We need a seal between a robot's junction box and the saddle behind it. Take the centre of the box's back as datum, with y up.

The two faces are flat and held 2 mm apart by four round lands of Ø7.5 on the box, at x ±36 and y −6 and 33. Each has an M4 screw through it. The saddle's face is 90 mm wide and runs from y −45 to y 57. Four screw wells of Ø10, 8 mm deep, open in it at x ±24, y −33 and 39, for the M5 screws that hold the saddle. The box is 118 × 104 mm. A cable harness passes through a Ø22 hole in both at y 15.

Splashing water and dust must not reach that hole or the screws. The saddle is painted, so expect small unevenness. The seal carries no load, and it is replaced whenever the box comes off. Quantity: 150 a year.

The lands already carry the clamping force, so the seal only has to fill a 2 mm gap with little pressure. Soft closed-cell EPDM foam does this and follows uneven paint; open cells would soak up water. At 3 mm thick it is squeezed by a third.

It is laser cut from sheet, which needs no tool at 150 a year.

The outline is 90 × 97 mm with 2 mm corners. That covers the saddle's full width, from its lower edge at y −45 to the top of the box at y 52. The Ø22 hole matches the harness way, so no foam hangs into it.

The saddle's upper two screw wells set the top edge. They reach up to y 44, so an outline symmetrical about the datum, which ends at y 45, would leave only 1 mm of foam to keep water out of them. Level with the top of the box, there are 8 mm of foam above the wells.

The four land holes are Ø7.9, with 0.2 mm of play all round. The gasket drops over the lands, which then hold it in place while the box is offered up. About 5 mm of foam remains between these holes and the side edges.

The model, in build123d:

```python
"""Box gasket."""

from functools import cache
from build123d import *

FOOT_T = 12
FOOT_BLEND = 8
SADDLE_W = 90
SADDLE_Z = (FOOT_T + FOOT_BLEND, 122)
BOX_H = 104
BOX_Z = 65
BOX_SCREWS = [(x, y) for x in (-36, 36) for y in (-6, 33)]  # across and up, from the middle
LAND_D, LAND_PLAY, BOX_GASKET_T = 7.5, 0.4, 3  # the box bears on lands round its screws, which stand in holes of this gasket
WAY_Z, WAY_D = 80, 22  # harness way through box, saddle and base


def box_gasket_outline():
    """From the saddle's lower edge to the top of the box, well past the saddle's screw wells."""
    low, high = SADDLE_Z[0] - BOX_Z, BOX_H / 2
    with BuildSketch() as outline:
        with Locations((0, (low + high) / 2)):
            RectangleRounded(SADDLE_W, high - low, 2)
        with Locations((0, WAY_Z - BOX_Z)):
            Circle(WAY_D / 2, mode=Mode.SUBTRACT)
        with Locations(*BOX_SCREWS):
            Circle((LAND_D + LAND_PLAY) / 2, mode=Mode.SUBTRACT)
    return outline.sketch


@cache
def make_box_gasket():
    with BuildPart() as gasket:
        extrude(box_gasket_outline(), BOX_GASKET_T)
    return gasket.part


result = make_box_gasket()
```
